- Guides the side of a wafer cassette in a spinning rotor and helps tie the rotor's two discs together.
- The discs' inner faces are 150 apart; the rod is joined to both.
- Datum: the spin axis. One rod stands at each side, centred 76 out and 10 up.
- The cassette's body is 141 wide. It slides in lengthwise and should have about 0.5 mm of play a side.
- Speed 2,800 rpm, with many starts and stops a day.
- Rinsed with DI water, dried with warm nitrogen, flushed with peroxide. Water must fly off, not collect.
- Two a machine, 300 a year.

A round bar sheds water from every side and touches the cassette along one line only, so I choose plain bright bar in 316L. It is faced to 150 and chamfered 0.5 at both ends for the welds.

The play fixes the diameter. At 76 from the axis, a 10 mm rod leaves 142 between the pair, 0.5 mm a side round the 141 body.

That size also holds at speed. The rod weighs 0.094 kg and runs at a radius of 77 mm, so at 293 rad/s it pulls outward with about 620 N. Fixed at both ends, it bends with 620 × 150 / 12 = 7,750 N mm. Over its 98 mm³ section that is 79 MPa. A thinner rod would do worse, as this stress rises in inverse proportion to the diameter.

CAD program (CadQuery, mm):

```python
"""Side rod, drawn about its own axis with one end at z = 0; the spin axis lies 76 to the side and 10 below."""

import cadquery as cq

NEST_L = 150
ROD_D = 10

diameter = ROD_D
length = NEST_L
lead = 0.5

result = (
    cq.Workplane("XY")
    .circle(diameter / 2)
    .extrude(length)
    .faces("<Z or >Z")
    .edges()
    .chamfer(lead)
)
```
